- Near half of the casing round a robot's screen column. It hides spine, clamp and cables, and comes off when a dealer changes the screen.
- The column is 66 mm square in plan, from 382.5 to 1789 mm above the ground; a flat cap closes the top.
- Inside, a steel spine 50 mm wide lies 1.5 mm behind the column's near face. It has M5 threads 43 mm behind the column's front, at heights of 1006, 1288 and 1620 mm.
- The glass screen enters through the front face. Its near surface is 29 mm from the column's near face, and its lower edge is 530 mm up. Nothing hard may touch it.
- The far wall is a separate panel that fits between this part's sides. Below 674 mm it curves inward by up to 20 mm.
- A visitor may lean on it with 100 N. One per robot.

A dealer has to reach the clamp without pulling the screen out, so the casing splits, and this half is an open channel that comes off sideways. It is 1.5 mm sheet steel, 1407 mm long, with two straight bends.

At that thickness its inner face lies directly on the spine. A visitor's push on the near face then goes into the spine, and three M5 screws are enough. The rear side stands 12.5 mm clear of the spine; pushed there, it bears on the far panel's edge after 0.4 mm. The cover's screw holes are 6.6 mm, which lets the cover be set straight before it is tightened; a 15 mm washer under each head bridges the wide hole.

The rear side is the full 66 mm deep. The front side is cut back to 27.5 mm from 528.5 mm upward, which leaves 1.5 mm of air round the glass. Low down, both sides are trimmed along the far panel's curve, so that the joint closes flush.

The laser cuts slot, curve and holes in the flat blank, so the only forming is two folds.

The part in build123d (millimetres):

```python
"""Column cover. z = 0 is the ground, x = 0 the robot's middle and y = 0 the column's; x runs to the rear, y to the far side."""

import math
from build123d import *

SIDES = (-1, 1)
SHEET, BEND = 1.5, 1.5  # sheet steel, and strip's default inner bend radius; this part's bends take COLUMN_BEND
CLEAR = {3: 3.4, 4: 4.5, 5: 5.5, 6: 6.6, 8: 9, 10: 11}  # clearance holes
HEIGHT = 1790.7
LENGTH = 766
PAD_SQUEEZED = 2.5
COLUMN, COLUMN_FRONT, COLUMN_BEND, COLUMN_LOW = 66, 315, 2.5, 382.5
COLUMN_REAR = COLUMN_FRONT + COLUMN
COLUMN_TOP = HEIGHT - SHEET
WAIST_TOP, WAIST_Z, WAIST_Y, WAIST_R, SHOULDER_R = 630, 470, 4, 295, 500  # the hollow in the far side
COVER_SCREW_X = 358
COVER_SCREW_ZS = (1006, 1288, 1620)
SPINE_T = 25
SPINE_BACK = -COLUMN / 2 + SHEET
SPINE_FACE = SPINE_BACK + SPINE_T
GLASS_LOW = 530
GLASS_Y = SPINE_FACE + PAD_SQUEEZED
GLASS_ROOM = 1.5


def strip(points, t=SHEET, radius=BEND):
    """The section of a bent sheet whose middle line runs through points. radius: inside, one for all bends or one for each."""
    points = [Vector(*p) for p in points]
    radii = radius if isinstance(radius, tuple) else [radius] * (len(points) - 2)
    ways = [(b - a).normalized() for a, b in zip(points, points[1:])]
    normals = [Vector(-w.Y, w.X) * (t / 2) for w in ways]
    edges = [Edge.make_line(p - n, p + n) for p, n in ((points[0], normals[0]), (points[-1], normals[-1]))]
    for side in SIDES:
        at = points[0] + normals[0] * side
        for k, r in enumerate(radii):
            setback = (r + t / 2) * math.tan(math.radians(ways[k].get_angle(ways[k + 1])) / 2)
            start = points[k + 1] - ways[k] * setback + normals[k] * side
            end = points[k + 1] + ways[k + 1] * setback + normals[k + 1] * side
            edges += [Edge.make_line(at, start), Edge.make_tangent_arc(start, ways[k], end)]
            at = end
        edges.append(Edge.make_line(at, points[-1] + normals[-1] * side))
    return Face(Wire.combine(edges)[0])


def beyond_back():
    """What lies outside the column's far side, seen from the rear."""
    y = COLUMN / 2
    with BuildSketch(mode=Mode.PRIVATE) as outside:
        Polygon((y, COLUMN_LOW), (2 * y, COLUMN_LOW), (2 * y, HEIGHT), (y, HEIGHT), (y, WAIST_TOP), (WAIST_Y + SHEET / 2, WAIST_Z), align=None)
        fillet(outside.vertices().sort_by(Axis.X)[0], WAIST_R)
        fillet(outside.vertices().filter_by_position(Axis.Y, WAIST_TOP - 1, WAIST_TOP + 1), SHOULDER_R + SHEET)
    return outside.sketch


x0, x1, y = COLUMN_FRONT + SHEET / 2, COLUMN_REAR - SHEET / 2, -COLUMN / 2 + SHEET / 2
with BuildPart() as cover:
    with BuildSketch(Plane.XY.offset(COLUMN_LOW)):
        add(strip([(x0, COLUMN / 2), (x0, y), (x1, y), (x1, COLUMN / 2)], SHEET, COLUMN_BEND))
    extrude(amount=COLUMN_TOP - COLUMN_LOW)
    with BuildSketch(Plane.YZ):
        add(beyond_back())
    extrude(amount=LENGTH, mode=Mode.SUBTRACT)
    with Locations((COLUMN_FRONT, GLASS_Y - GLASS_ROOM, GLASS_LOW - GLASS_ROOM)):  # the screen passes here
        Box(4 * SHEET, COLUMN, HEIGHT, align=(Align.CENTER, Align.MIN, Align.MIN), mode=Mode.SUBTRACT)
    with Locations(*[(COVER_SCREW_X, y, z) for z in COVER_SCREW_ZS]):
        Cylinder(CLEAR[6] / 2, 2 * SHEET, rotation=(90, 0, 0), mode=Mode.SUBTRACT)

result = cover.part
```
